Please draw the rib that bears the outer end of a tail control surface. There are two in an aircraft and we build 60 aircraft a year.

Everything is measured from the hinge axis, x forward, on a symmetric section. The panel's nose is at x 201 and its trailing edge at x -85. The skins' inner faces lie at ±10 mm at x 0, ±15.5 at x 116 and ±11.5 at x 172. A 20 mm carbon spar runs through at x 120, 4.6° off square to the rib. The surface turns 25° each way on a 6 mm rod, in a plain bush of 8 mm outside diameter that is pressed into the rib from its inner side. The bush's body is 4 mm long.

Air load on this hinge is about 20 N. The panel stands outdoors in damp and sun.

With only 20 N on the hinge, the bush sets the thickness: 4 mm of birch plywood gives its body a full seat. The laser cuts seat, spar hole and outline together, which keeps the hinge true to the spar. Glue seals its edges against damp, and varnish its bare faces.

The rib runs nearly the whole chord, as it also closes the panel beside the surface's end. Its outline stays 0.15 mm inside the skins for glue. The spar's hole is 20.6 mm: glue line plus the slant across the thickness.

The hinge rib at the panel's inner end has a slot of 50 x 14 mm for cables. This rib has none, as no cable runs out so far. Here the slot would be centred 26 mm ahead of the axis, and its end would open the front of the bush's seat over about 110°. Without it, wood grips the bush all round.

The model, in FreeCAD:

```python
"""Tail hinge rib."""

import math
import FreeCAD as App
import Part
from FreeCAD import Vector

BOND = 0.15  # glue line
GLUED_BORE = 0.25  # added to a tube's diameter for the hole it is bonded in
PLY = 4
EDGE_R = 3  # round of the trailing edge
TAIL_WALL, TAIL_SPAN, TAIL_HALF = 0.6, 950, 0.05
TAIL_LEAD, TAIL_TRAIL = (-1842, -1810), (-2172, -2095)  # x on the boom axis and at TAIL_SPAN
TAIL_SPAR_X, TAIL_SPAR_D, RUDDER_Y = -1892, 20, (68, 928)
FLAP_CHORD = 85
BUSH_D = 8


def steps(a, b, count):
    return [a + (b - a) * k / count for k in range(count + 1)]


class Surface:
    """A skin: point(s, u) runs round the section at station s; axis(s) is square to that section."""

    def __init__(self, point, axis):
        self.point, self.axis = point, axis

    def tangent(self, s, u):
        here = self.point(s, u)
        before = (here - self.point(s, u - 1e-4)).normalize()
        after = (self.point(s, u + 1e-4) - here).normalize()
        return (before + after).normalize()

    def along(self, s, u):
        return (self.point(s + 0.2, u) - self.point(s - 0.2, u)).normalize()

    def inward(self, s, u):
        along = self.along(s, u)
        return along.cross(self.tangent(s, u)).normalize() * math.copysign(1, along.dot(self.axis(s)))

    def inset(self, s, u, wall):
        """The point of the same section that lies one wall under the skin."""
        step, along = self.inward(s, u) * wall, self.along(s, u)
        return self.point(s, u) + step - along * (step.dot(self.axis(s)) / along.dot(self.axis(s)))


def spline(points):
    curve = Part.BSplineCurve()
    curve.interpolate(Points=points, Parameters=[float(k) for k in range(len(points))])
    return curve.toShape()


def foil(lead, trail, height, u, edge=EDGE_R):
    """Half an aerofoil as (x, z): u 0 to 1 from the nose to the straight tail wedge's end."""
    naca = lambda t: 2.969 * math.sqrt(t) - 1.26 * t - 3.516 * t**2 + 2.843 * t**3 - 1.015 * t**4
    wedge = math.atan(1.85 * height)
    if u < 0:  # straight on past the chord plane
        return lead, 3.04 * height * (lead - trail) * u
    chord, t = lead - trail - edge * (1 - math.sin(wedge)), u * u
    full = naca(1.05 * t) if t < 0.714 else naca(0.7497) * (1 - t) / 0.286
    return lead - chord * t, height * chord * full + edge * math.cos(wedge) * (1 - (1 - min(t / 0.714, 1)) ** 2)


def between(ends, t):
    return ends[0] + (ends[1] - ends[0]) * t


def tail_row(y):
    """Leading x, trailing x and half height of the tail."""
    return between(TAIL_LEAD, y / TAIL_SPAN), between(TAIL_TRAIL, y / TAIL_SPAN), TAIL_HALF


def panel(row, side):
    """The upper (1) or lower (-1) face of a flying surface whose chord plane is z = 0 and whose span is y."""
    def point(y, u):
        lead, trail, height = row(y)
        x, z = foil(lead, trail, height, u)
        return Vector(x, y, side * z)
    return Surface(point, lambda y: Vector(0, -side, 0))


# A rib's plane: x forward from the hinge, y up from the chord
along = Vector(tail_row(1000)[1] - tail_row(0)[1], 1000, 0).normalize()
ahead = along.cross(Vector(0, 0, 1))
thick = PLY
y = RUDDER_Y[1] + thick / 2 * along.y
hinge_x = tail_row(y)[1] + FLAP_CHORD / along.y
wall = TAIL_WALL + BOND  # how far the rib's edge lies under the skin
slant = ahead.y / ahead.x
on_rib = lambda x: (x - hinge_x) / ahead.x

curves = []
for side in (1, -1):
    surface, points = panel(tail_row, side), []
    for u in steps(0, 0.985, 18):
        station = y + thick / 2 + slant * (surface.point(y, u).x - hinge_x)
        p = surface.inset(station, u, wall)
        points.append(Vector(on_rib(p.x), p.z if u else 0, 0))
    curves.append(points[::-side])
curves[0][-1] = curves[1][0] = Vector(min(curves[0][-1].x, curves[1][0].x), 0, 0)

tail_edge = Part.LineSegment(curves[1][-1], curves[0][0]).toShape()
outline = Part.Wire([spline(curves[0]), spline(curves[1]), tail_edge])
rib = Part.Face(outline).extrude(Vector(0, 0, thick))
rib.translate(Vector(0, 0, -thick / 2))

spar_r = (TAIL_SPAR_D / ahead.x + thick * abs(slant) + GLUED_BORE) / 2
spar_hole = Part.makeCylinder(spar_r, thick + 2, Vector(on_rib(TAIL_SPAR_X), 0, -thick / 2 - 1))
bush_seat = Part.makeCylinder(BUSH_D / 2, thick + 2, Vector(0, 0, -thick / 2 - 1))  # seat of the hinge bush

result = rib.cut(spar_hole).cut(bush_seat)
Part.show(result)
```
